Front frame for a door instrument, 20,000 a year. Positions are (x, z) from its centre; y runs rearward from the display face. The door starts at y 14, cut out 152 x 77.

- Display board at y 10.6; 2.9 screws at (-67.3, 15), (65, 28), (63, -3.5), (4, -3.5).
- Digits 19.8 x 27.7 at z 15.5, x -41.5, -12, 8, 28, 48; lamps at x -61.5, z 0 to 30, every 6. Films over them: 155.5 x 43.5 x 0.5, centred z 16.
- Control face at y 4.5: rocker 13 x 19.2 at (-41.5, -20); fuse holder 12.5, flats 11.4, at (-12.5, -18.5); ovals 13 x 7.4, at 45°, z -18.5, x 15, 33, 51.
- Cover: 4.4 pins at y 4, z -35.6, tips x ±74.2, 132 N; 3 mm cheeks reaching y 10; 0.6 bumps at y 7.8, z -13.6.
- Housing: 151 x 75.6, stops at y 10; hooks 12.5 wide at z 2.
- M3 screws at x -35.6, 52, y 27, between z -33.95 and -30.5.

Nearly everything the user touches or reads is located by this frame, so one moulding in ABS V0 holds it all. Without its lugs it is 160 x 80 x 14, with 2 mm walls, and covers the cut-out by 4 mm at each end and 1.5 mm above and below.

The film recess is 0.5 deep. Four digits stand 20 apart, closer than their 20.4 openings, so these merge into one window. A screen round the lamps runs back to 0.2 from the board and leaves 1.8 mm of wall between neighbours.

Cored bosses take the board's screws. The oval holes leave the keys 0.3 all round.

The cover's pins turn in blind 4.6 holes with pads behind them, and its cheeks lie in rebates at the ends. Eight short ribs stop the housing at y 10; side windows take its hooks.

Two lugs reach back between housing floor and main board, so the M3 screws tie all three together. The mould parts at the rear rim; slides at the ends form the side windows, pivot holes and catch dimples. The lugs' 3.4 screw holes also lie across the mould's pull, so a further slide from below forms them.

The model, in FreeCAD:

```python
"""Bezel."""

import math
import FreeCAD as App
import Part
from FreeCAD import Vector

WALL, DRAFT, LEAST_DRAFT, PLAY, CORNER_R = 2, 1, 0.5, 0.2, 3
SIDES, SLOPE = (-1, 1), math.tan(math.radians(LEAST_DRAFT))
FRONT_W, FRONT_H, BEZEL_D, FLANGE_Y = 160, 80, 14, 10
BROW_Z, STRIP_W, STRIP_Y = -8, 153.6, 4.5
LEDGE_Y, LEDGE_Z = 0.5, -32.6
OVERLAY_W, OVERLAY_H, OVERLAY_T, OVERLAY_Z = 155.5, 43.5, 0.5, 16
LATCH_Z = 2
LATCH_WINDOW_H = 15.5
DIGIT_X, DIGIT_Z, DIGIT_W, DIGIT_H = (-41.5, -12, 8, 28, 48), 15.5, 19.8, 27.7
DIGIT_Y, DIGIT_T = OVERLAY_T + 0.1, 10
LAMPS = [(-61.5, 30 - 6 * n) for n in range(6)]  # behind the six legends
ROCKER_AT, FUSE_AT = (-41.5, -20), (-12.5, -18.5)
KEYS = [(15 + 18 * n, -18.5) for n in range(3)]
BOSSES = [(-67.3, 15), (65, 28), (63, -3.5), (4, -3.5)]
BOSS_D = 5.8
PILOT_D = 2.4
KEY_A = 6.5
KEY_B = 3.7
KEY_SLANT = 45
PIVOT_Y = 4
PIVOT_Z = -35.6
PIN_D = 4.4
PIN_L = 2.8
CHEEK_T = 3
PIN_TIP = FRONT_W / 2 - CHEEK_T - PIN_L
CATCH_OUT, CATCH_UP, CATCH_R, CATCH_H = 22, 3.8, 1.7, 0.6
CASE_W = 151
CASE_H = 75.6
DISPLAY_Y = DIGIT_Y + DIGIT_T
SCREEN_Y = DISPLAY_Y - PLAY
MAIN_Z = -30.5
FIX_X = (-35.6, 52)
LUG_Y = 27
FIX_L = 8
FIX_HOLE = 3.4
GROOVE_H = 1.7
LUG_W = 10
ROCKER_SWITCH_CUT_L = 19.2  # cut-out length
ROCKER_SWITCH_CUT_W = 13  # cut-out width
HOLDER_D = 12.5
HOLDER_FLATS = 11.4
ORIGIN, X, Y = Vector(0, 0, 0), Vector(1, 0, 0), Vector(0, 1, 0)


def tapered(u0, u1, v0, v1, y0, y1, taper):
    """A block from depth y0, where its four sides are given, to y1, with the sides leaning in."""
    lean = (y1 - y0) * math.tan(math.radians(taper))
    return Part.makeWedge(u0, y0, v0, v0 + lean, u0 + lean, u1, y1, v1, v1 - lean, u1 - lean)


def centred_box(w, d, h, centre):
    return Part.makeBox(w, d, h, centre - Vector(w / 2, d / 2, h / 2))


def rounded(w, h, top_r, foot_r, y, z=0):
    """A rectangle's outline at depth y, with its upper and lower corners rounded."""
    corners = []
    for sx, sz, r in ((1, 1, top_r), (-1, 1, top_r), (-1, -1, foot_r), (1, -1, foot_r)):
        centre = Vector(sx * (w / 2 - r), y, z + sz * (h / 2 - r))
        across, up = Vector(sx * r, 0, 0), Vector(0, 0, sz * r)
        first, last = (across, up) if sx == sz else (up, across)
        corners.append((r, centre + first, centre + (across + up) * math.sqrt(0.5), centre + last))
    edges = []
    for corner, following in zip(corners, corners[1:] + corners[:1]):
        r, start, middle, end = corner
        if r:
            edges.append(Part.Arc(start, middle, end).toShape())
        edges.append(Part.LineSegment(end, following[1]).toShape())
    return Part.Wire(edges)


def ridge_z(y):
    """The top of the ridges in the case's floor, which rise with its draft."""
    return WALL + GROOVE_H - CASE_H / 2 + (y - FLANGE_Y) * SLOPE


def bezel_form(inset):
    """The bezel's outside, or with an inset its hollow."""
    sections = []
    for y in (BEZEL_D, inset):
        lean = (BEZEL_D - y) * math.tan(math.radians(DRAFT))
        off = inset + lean
        foot_r = 0 if inset else WALL - lean
        sections.append(rounded(FRONT_W - 2 * off, FRONT_H - 2 * off, CORNER_R - off, foot_r, y))
    form = Part.makeLoft(sections, True, True)

    off = inset + BEZEL_D * math.tan(math.radians(DRAFT))  # at the front
    # control strip and hinge ledge
    form = form.cut(tapered(-FRONT_W, FRONT_W, LEDGE_Z - off, BROW_Z + off, 0, STRIP_Y + inset, DRAFT))
    form = form.cut(Part.makeBox(2 * FRONT_W, LEDGE_Y + inset, FRONT_H + LEDGE_Z, Vector(-FRONT_W, 0, -FRONT_H)))
    # rebates for the cover's cheeks
    rebate = tapered(STRIP_W / 2 - off, FRONT_W, -FRONT_H, BROW_Z + off, 0, FLANGE_Y + inset, DRAFT)
    form = form.cut(rebate).cut(rebate.mirror(ORIGIN, X)).removeSplitter()

    if not inset:
        for end, r in ((0, 3.2), (-1, 1.5)):  # the lower one lets the cover swing past
            ledge = [e for e in form.Edges if abs(e.CenterOfMass.y - LEDGE_Y) < 0.1 and e.BoundBox.XLength > STRIP_W / 2]
            ledge.sort(key=lambda e: e.CenterOfMass.z)
            form = form.makeFillet(r, [ledge[end]])
    front = min(form.Faces, key=lambda f: f.CenterOfMass.y)
    return form.makeFillet(0.6, front.Edges)


def pivot_socket():
    # a blind hole, closed all round
    return Part.makeCylinder((PIN_D + PLAY) / 2, BEZEL_D, Vector(PIN_TIP - PLAY, PIVOT_Y, PIVOT_Z), X)


def flatted(d, flats, length, at):
    bar = Part.makeCylinder(d / 2, length, at, Y)
    return bar.common(Part.makeBox(flats, length, d + 1, at - Vector(flats / 2, 0, (d + 1) / 2)))


bezel = bezel_form(0).cut(bezel_form(WALL))

# room for the case's mouth
mouth = Part.Face(rounded(CASE_W + 2 * PLAY, CASE_H, CORNER_R, CORNER_R, FLANGE_Y))
bezel = bezel.cut(mouth.extrude(Vector(0, BEZEL_D - FLANGE_Y, 0))).removeSplitter()

for x, z in BOSSES:
    at = Vector(x, DISPLAY_Y, z)
    bezel = bezel.fuse(Part.makeCone(BOSS_D / 2, BOSS_D / 2 + 0.15, DISPLAY_Y - OVERLAY_T - 1, at, -Y))
    bezel = bezel.cut(Part.makeCone(PILOT_D / 2, PILOT_D / 2 - 0.12, DISPLAY_Y - OVERLAY_T - 1.4, at, -Y))

# ribs that the case's mouth stops on
rib_z = (FRONT_H - 2 * WALL - 3) / 2
ribs = [
    tapered(x - 0.65, x + 0.65, z - 2, z + 2, WALL, FLANGE_Y, LEAST_DRAFT)
    for x in (-60, -20, 20, 60)
    for z in (-rib_z, rib_z)
]
# pads behind the pivot holes
pad = tapered(PIN_TIP - WALL, (STRIP_W - WALL) / 2, PIVOT_Z - 2.8, PIVOT_Z + 2.3, WALL, PIVOT_Y + PIN_D, DRAFT)
bezel = bezel.multiFuse(ribs + [pad, pad.mirror(ORIGIN, X)]).removeSplitter()

for x in FIX_X:  # lugs that are screwed between the case's floor and the main board
    y0, y1 = STRIP_Y + 1, LUG_Y + LUG_W / 2
    lean0, lean1 = (LUG_Y - 3 - y0) * SLOPE, (LUG_Y - 3 - y1) * SLOPE
    half0, half1 = LUG_W / 2 + lean0, LUG_W / 2 + lean1
    lug = Part.makeWedge(
        x - half0, y0, ridge_z(y0), ridge_z(y1), x - half1,
        x + half0, y1, MAIN_Z + lean0, MAIN_Z + lean1, x + half1,
    )
    lug = lug.makeChamfer(0.6, [e for e in lug.Edges if e.CenterOfMass.y > y1 - 0.1])
    lug = lug.cut(Part.makeCylinder(FIX_HOLE / 2, FIX_L, Vector(x, LUG_Y, MAIN_Z - FIX_L / 2)))
    bezel = bezel.fuse(lug)
bezel = bezel.removeSplitter()

# light screen between the lamps
x, top, foot = LAMPS[0][0], LAMPS[0][1], LAMPS[-1][1]
sections = []
for y in (WALL, SCREEN_Y):
    r = 6.8 / 2 - (y - WALL) * math.tan(math.radians(DRAFT))
    sections.append(Part.Wire([
        Part.Arc(Vector(x + r, y, top), Vector(x, y, top + r), Vector(x - r, y, top)).toShape(),
        Part.LineSegment(Vector(x - r, y, top), Vector(x - r, y, foot)).toShape(),
        Part.Arc(Vector(x - r, y, foot), Vector(x, y, foot - r), Vector(x + r, y, foot)).toShape(),
        Part.LineSegment(Vector(x + r, y, foot), Vector(x + r, y, top)).toShape(),
    ]))
bezel = bezel.fuse(Part.makeLoft(sections, True, True)).removeSplitter()
for x, z in LAMPS:
    bezel = bezel.cut(Part.makeCone(2.1, 2, SCREEN_Y, Vector(x, SCREEN_Y, z), -Y))

overlay = Part.Face(rounded(OVERLAY_W + 2 * PLAY, OVERLAY_H + 2 * PLAY, 0.6, 0.6, 0, OVERLAY_Z))
bezel = bezel.cut(overlay.extrude(Vector(0, OVERLAY_T, 0)))

for x in DIGIT_X:
    bezel = bezel.cut(centred_box(DIGIT_W + 3 * PLAY, FLANGE_Y, DIGIT_H + 3 * PLAY, Vector(x, FLANGE_Y / 2, DIGIT_Z)))
slant = math.radians(KEY_SLANT)
for x, z in KEYS:
    at = Vector(x, 0, z)
    major = Vector(math.cos(slant), 0, math.sin(slant)) * (KEY_A + 1.5 * PLAY)
    minor = Vector(-math.sin(slant), 0, math.cos(slant)) * (KEY_B + 1.5 * PLAY)
    key = Part.Face(Part.Wire([Part.Ellipse(at + major, at + minor, at).toShape()]))
    bezel = bezel.cut(key.extrude(Vector(0, FLANGE_Y, 0)))
rocker_at = Vector(ROCKER_AT[0], FLANGE_Y / 2, ROCKER_AT[1])
bezel = bezel.cut(centred_box(ROCKER_SWITCH_CUT_W, FLANGE_Y, ROCKER_SWITCH_CUT_L, rocker_at))
bezel = bezel.cut(flatted(HOLDER_D + 0.3, HOLDER_FLATS + 0.3, FLANGE_Y, Vector(FUSE_AT[0], 0, FUSE_AT[1])))

for side in SIDES:
    # latch window
    window_at = Vector(side * FRONT_W / 2, (STRIP_Y + FLANGE_Y) / 2, LATCH_Z)
    bezel = bezel.cut(centred_box(3 * WALL, FLANGE_Y - STRIP_Y + 2 * PLAY, LATCH_WINDOW_H, window_at))
    # ridge before it
    bezel = bezel.fuse(centred_box(1, 1, LATCH_WINDOW_H, Vector(side * (FRONT_W / 2 - 0.4), 3, LATCH_Z)))
    # catch dimple
    dimple_at = Vector(side * (STRIP_W / 2 + CATCH_R - CATCH_H), PIVOT_Y + CATCH_UP, PIVOT_Z + CATCH_OUT)
    bezel = bezel.cut(Part.makeSphere(CATCH_R, dimple_at, Y))
bezel = bezel.cut(pivot_socket())
bezel = bezel.cut(pivot_socket().mirror(ORIGIN, X))

result = bezel.removeSplitter()
Part.show(result)
```
